Design the rear closure of a three-bay sideboard that has legs only near its ends. It must also hold up the middle.

Positions are from the cabinet's centre line and the floor.

- Rear edges to fix to, all in one plane: bottom board at heights 120 to 135, top panel at 725 to 740, and four uprights, 15 mm thick, centred at 274.2 and 822.5 mm to either side. The cabinet is 1,660 mm wide.
- Each inner upright brings 440 N down, with no foot below. The outer ones pass it on to the legs.
- Wall screws, 4.8 mm, come through at 793 mm to either side, height 530. They need 5 mm of setting up and down.
- The rear goes against a wall; the inside is seen when a door opens.
- The buyer fits it with a screwdriver. 3,000 a year.

A thin sheet on edge is a deep beam, so the back can do what a bottom board cannot. I use one piece of white-coated MDF, 3 mm thick and 617 mm high. Its mean shear stress at 440 N is 440 / (3 × 617) = 0.24 N/mm². A seam between bays would break the beam, so there is none.

Each upright gets five screws, 96 mm apart, which makes 88 N a screw on the inner ones. Nine more along the top and nine along the bottom hold the sheet flat and square the cabinet: 38 in all. Their holes are countersunk so that the heads do not stand off the wall.

The sheet ends 1.5 mm inside the cabinet's outline on every side, which keeps its edge out of sight. Two upright slots, 6 mm wide and 16 mm long, give the wall screws their setting. Sawing and one router pass make it.

The part in OpenSCAD (millimetres):

```openscad
// Back. The wall is marked and screwed through its two slots; z counts from the floor.

$fn = 96;

WIDTH = 1660;
HEIGHT = 740;
HANDS = [-1, 1];
BOARD = 15;
TOP_T = 40;
LEG_H = 120;
THIN = 3;
FLOOR_Z = LEG_H + BOARD;
CEILING_Z = HEIGHT - TOP_T;
UPRIGHT_H = CEILING_Z - FLOOR_Z;
BAY = (WIDTH - 4 * BOARD) / 3;
PITCH = BAY + BOARD;
DIVIDER_X = PITCH / 2;
SIDE_X = 1.5 * PITCH;
INNER_W = WIDTH - 2 * BOARD;
BAY_X = [-PITCH, 0, PITCH];
UPRIGHT_X = [-SIDE_X, -DIVIDER_X, DIVIDER_X, SIDE_X];
PANEL_Z = HEIGHT - BOARD;
SYSTEM = 32;
CLEAR_3 = 3.2;
SINK_3 = 6;
BACK_INSET = 1.5;
BACK_SCREW_X = [for (x = BAY_X, n = [-1:1]) x + n * 5 * SYSTEM];
BACK_SCREW_Z = [for (n = [-2:2]) FLOOR_Z + UPRIGHT_H / 2 + n * 3 * SYSTEM];
BACK_SCREWS = concat(
    [for (x = UPRIGHT_X, z = BACK_SCREW_Z) [x, z]],
    [for (x = BACK_SCREW_X, z = [LEG_H, PANEL_Z]) [x, z + BOARD / 2]]
);
BRACKET_Z = 530;
ANCHOR_X = 22;
ANCHOR_SETTING = 5;
ANCHOR_SLOT = 6;
ANCHORS = [for (hand = HANDS) [hand * (INNER_W / 2 - ANCHOR_X), BRACKET_Z]];
eps = 0.01;

module through_hole(d) {
    rotate([-90, 0, 0])
        translate([0, 0, -eps])
            cylinder(h = THIN + 2 * eps, d = d);
}

// 90 degree countersink, open towards +y
module screw_hole() {
    through_hole(CLEAR_3);
    translate([0, THIN - SINK_3 / 2, 0])
        rotate([-90, 0, 0])
            cylinder(h = SINK_3 / 2 + eps, r1 = 0, r2 = SINK_3 / 2 + eps);
}

module anchor_slot() {
    hull()
        for (z = [-ANCHOR_SETTING, ANCHOR_SETTING])
            translate([0, 0, z])
                through_hole(ANCHOR_SLOT);
}

difference() {
    translate([-WIDTH / 2 + BACK_INSET, 0, LEG_H + BACK_INSET])
        cube([WIDTH - 2 * BACK_INSET, THIN, HEIGHT - LEG_H - 2 * BACK_INSET]);

    for (p = BACK_SCREWS)
        translate([p[0], 0, p[1]])
            screw_hole();

    for (p = ANCHORS)
        translate([p[0], 0, p[1]])
            anchor_slot();
}
```
